A 6 mm dip tube must slide up and down through the lid of a culture vessel and be clamped and sealed at any height; this part is the fixed guide that it slides in. Measured from the lid's underside, the lid fills 0 to 16 mm and has a plain 10 mm hole, bevelled to 10.8 mm below. The clamp is a soft ring, tapering from 7.6 mm at the guide's top to 6.9 mm at 1.5 mm lower, which an M10 x 1 cap presses down as it screws over the top 9 mm of the guide. It works at 0.5 bar and is steamed at 121 °C; plan for 600 a year.

The guide has to seal twice: to the lid for good, and to the tube through the soft ring. It is turned from 316 bar.

A 13 mm collar bears on the lid's underside. An O-ring 8.5 x 1 on the shank is squeezed 25% in the 10 mm hole. Above the lid one M10 x 1 thread serves both the thin nut that holds the guide and the clamping cap.

That sets the height of 32 mm: 16 for the lid, 5 for the nut, 9 for the cap and 2 between them, so that the cap can tighten without meeting the nut.

The bore is 6.2 mm, 0.1 mm a side round the tube. Its top 3 mm open to 7.6 mm at the ring's own taper, about 13° a side. The ring starts 1.5 mm deep, so another 1.5 mm is left for wedging it down on the tube.

The part in CadQuery (millimetres):

```python
"""Gland."""

import cadquery as cq

LID_T = 16
SMALL_D = 10  # ports for 6 mm fittings
COLLAR_D, COLLAR_T, PLAY = 13, 3, 0.05
SMALL_RING = 8.5
SMALL_RING_Z = 3.15
SMALL_GROOVE = 1.5
GLAND_TOP = 32
GLAND_BORE = 6.2
CONE_WALL = 0.8
CONE_SEAT = 3


def turned(*points):
    """Revolves an outline of (diameter, z) points about the z axis."""
    corners = [(d / 2, z) for d, z in points]
    return cq.Workplane("XZ").polyline(corners).close().revolve(360, (0, 0, 0), (0, 1, 0))


def small_adapter(top):
    """Collar, sealed shank and M10 x 1 thread; it enters the lid from below."""
    shank = SMALL_D - PLAY
    ring_z0, ring_z1 = SMALL_RING_Z - SMALL_GROOVE / 2, SMALL_RING_Z + SMALL_GROOVE / 2
    return turned(
        (0, -COLLAR_T),
        (COLLAR_D - 0.8, -COLLAR_T),
        (COLLAR_D, -COLLAR_T + 0.4),
        (COLLAR_D, 0),
        (shank, 0),
        (shank, ring_z0),
        (SMALL_RING, ring_z0),
        (SMALL_RING, ring_z1),
        (shank, ring_z1),
        (shank, LID_T - 3),
        (8.6, LID_T - 3),
        (8.6, LID_T - 1),
        (SMALL_D, LID_T - 1),
        (SMALL_D, top - 0.6),
        (SMALL_D - 1.2, top),
        (0, top),
    )


def cone_seat(d, top):
    return turned((0, top - CONE_SEAT), (d, top - CONE_SEAT), (d - 0.2 + 2 * CONE_WALL, top), (0, top))


top = GLAND_TOP

gland = (
    small_adapter(top)
    .faces(">Z")
    .workplane(origin=(0, 0, top))
    .hole(GLAND_BORE)
    .cut(cone_seat(GLAND_BORE, top))
)

result = gland
```
